- Datum: centre of a chiller's cabinet at floor level; x right, y rear, z up, in mm.
- Job: drain liquid R404A from the condenser, at the front right, to the receiver on the left. Pressure reaches 28 bar.
- Condenser outlet: socket of 9.62 bore, 10 deep, mouth at (250,-195,155), facing rear.
- Receiver inlet: same socket, mouth at (-215,-35,250), facing front.
- Between them stands a fan with its axis at x 0, z 370. Its guard has a radius of 183 and reaches from y -160 to -64; air leaves it rearward.
- The base plate's top is at z 110. The compressor's body begins at y 52.
- Warm, moving indoor air; both ends are fixed to the base.
- Yearly number: 500.

The two sockets lie on opposite sides of the fan. A pipe behind the fan would stand in its air stream, so this one crosses underneath. It stays at the condenser outlet's own height, 155 mm, where its top is 27 mm below the guard and it needs no extra bend.

At the receiver it climbs 95 mm and turns into the inlet. The pressure needed for that is small: 0.095 m x 9.81 x about 1,000 kg/m³ = 0.01 bar.

I use 9.52 x 0.8 mm copper tube, formed on the bender and brazed into both sockets. At 28 bar the wall stress is 2.8 x 7.92 / (2 x 0.8) = 14 MPa.

Three right-angle bends of 20 mm radius, about two diameters, make the whole route from some 0.71 m of tube. The last straight is 30 mm long: 10 mm goes into the receiver's socket and 20 mm stays free for the torch.

The part in OpenSCAD (millimetres):

```openscad
// Condenser line.

$fn = 96;

Z_BASE = 110;
FINS_Y = [-345, -225];
HEADER_X = 250;
Z_HEADERS = [155, 585];
RECEIVER = [-215, 30];
LIQUID_D = 9.52;
LINE_WALL = 0.8;
LAP = 10;
RECEIVER_IN = [0, -65, 140];
RECEIVER_PORT = [RECEIVER[0], RECEIVER[1], Z_BASE] + RECEIVER_IN + [0, LAP, 0];
HEADER_Y = FINS_Y[1] + 30;
CONDENSER_LINE = [
    [HEADER_X, HEADER_Y - LAP, Z_HEADERS[0]],
    [HEADER_X, -75, Z_HEADERS[0]],
    [RECEIVER[0], -75, Z_HEADERS[0]],
    [RECEIVER[0], -75, RECEIVER_PORT[2]],
    RECEIVER_PORT
];
BEND_R = 20;
eps = 0.01;

function unit(v) = v / norm(v);

// A straight rod from a to b.
module rod(a, b, d) {
    v = b - a;
    translate(a)
        rotate([0, acos(v[2] / norm(v)), atan2(v[1], v[0])])
            cylinder(d = d, h = norm(v));
}

// A right-angled bend at corner p, coming in along u and leaving along v.
module bend(p, u, v, d, radius) {
    c = p + radius * (v - u);
    w = cross(-v, u);
    multmatrix([
        [-v[0], u[0], w[0], c[0]],
        [-v[1], u[1], w[1], c[1]],
        [-v[2], u[2], w[2], c[2]],
        [0, 0, 0, 1]
    ])
        rotate_extrude(angle = 90)
            translate([radius, 0])
                circle(d = d);
}

// A rod through corner points, its two ends lengthened by extra.
module route(points, d, radius, extra = 0) {
    last = len(points) - 1;
    for (i = [0 : last - 1]) {
        u = unit(points[i + 1] - points[i]);
        start = i == 0 ? -extra : radius - eps;
        end = i == last - 1 ? -extra : radius - eps;
        rod(points[i] + u * start, points[i + 1] - u * end, d);
    }
    for (i = [1 : last - 1])
        bend(points[i], unit(points[i] - points[i - 1]),
             unit(points[i + 1] - points[i]), d, radius);
}

// A tube through corner points.
module pipe(points, d, wall, radius) {
    difference() {
        route(points, d, radius);
        route(points, d - 2 * wall, radius, extra = eps);
    }
}

pipe(CONDENSER_LINE, LIQUID_D, LINE_WALL, BEND_R);
```
